The stem of a slit valve is lifted by two springs and then rocks 1.3° on a pivot pin. This body passes the spring force to the pin and keeps the stem central between its guides.

Datum: pivot axis at the stem's middle, in mm.

- Stem: a round hub of 57.95 from 16 above to 24 below; under that, a tail 18 thick that runs on down. The body goes on from below.
- Pin: 12 mm, crosswise through hub and body. A 15 mm wide roller sits on it against each side of the body and carries 8.1 kN.
- Guides: flat faces 80 apart.
- Springs: 23 outside, at x ±22.5, upper ends 31 below. Together they push with 360 N, rising to 590.
- A bellows ring, 68 wide, starts 16 above. Covers stand 72 apart, front to back.

It runs in air, lasts a million cycles and is baked at 150 °C. 400 a year.

The body must ride with the stem, so it is light: milled from 6061 and hard anodised because it may touch the guides. It is 79.7 mm wide, which leaves 0.15 mm at each guide and so keeps the stem central.

A 58 mm bore takes the hub closely. Below it a 19 mm slot runs right through from front to back, so the body can be pushed up over the 18 mm tail.

The walls beside the hub are 10.85 mm thick and reach out to the rollers. They can support the pin 7.5 mm from each roller's middle; the hub alone would do so only at 18.4 mm. The mean bearing pressure is then 8,100/(12 x 10.85) = 62 MPa, which the aluminium can take.

The two legs beside the slot hold the springs in pockets 24 mm wide and 14 deep. The top stops 1 mm short of the bellows ring.

The model, in build123d:

```python
"""Slide body."""

from build123d import *

PIVOT_Z = 212
HUB_D = 58
TAIL_W = 18
SHOULDER = 16
AXLE_D = 12
GUIDE_X = 40
SLIDE_W, SLIDE_D, SLIDE_R, SLIDE_TOP, SLIDE_LOW, SLIDE_FLOOR = 2 * GUIDE_X - 0.3, 66, 3, SHOULDER - 1, -45, -28
SLIDE_GAP, SLIDE_ARCH = TAIL_W + 1, SLIDE_FLOOR + 2
SPRING_X = 22.5
SPRING_OD = 23
SPRING_L = 75
FORK_H = 71
FORK_Z = 38
SPRING_SEAT = (SPRING_OD + 1, 3)
SPRING_Z = FORK_Z + FORK_H - SPRING_SEAT[1]
SPRING_POCKET = (SPRING_SEAT[0], SPRING_Z + SPRING_L - PIVOT_Z - SLIDE_LOW)
UP, DOWN = (Align.CENTER, Align.CENTER, Align.MIN), (Align.CENTER, Align.CENTER, Align.MAX)
RIGHT = Rot(0, 90, 0)
UNDER = Rot(180, 0, 0)


def drill(d, depth):
    Cylinder(d / 2, depth, align=DOWN, mode=Mode.SUBTRACT)


with BuildPart() as body:
    with BuildSketch(Plane.XY.offset(SLIDE_LOW)):
        RectangleRounded(SLIDE_W, SLIDE_D, SLIDE_R)
    extrude(amount=SLIDE_TOP - SLIDE_LOW)
    with Locations((0, 0, SLIDE_TOP)):
        drill(HUB_D, SLIDE_TOP - SLIDE_FLOOR)
    with Locations((0, 0, SLIDE_LOW)):  # two legs straddle the tail and take the springs
        Box(SLIDE_GAP, SLIDE_D, SLIDE_ARCH - SLIDE_LOW, align=UP, mode=Mode.SUBTRACT)
        with Locations(Pos(-SPRING_X, 0) * UNDER, Pos(SPRING_X, 0) * UNDER):
            drill(*SPRING_POCKET)
    with Locations(RIGHT):
        Hole(AXLE_D / 2)

result = body.part
```
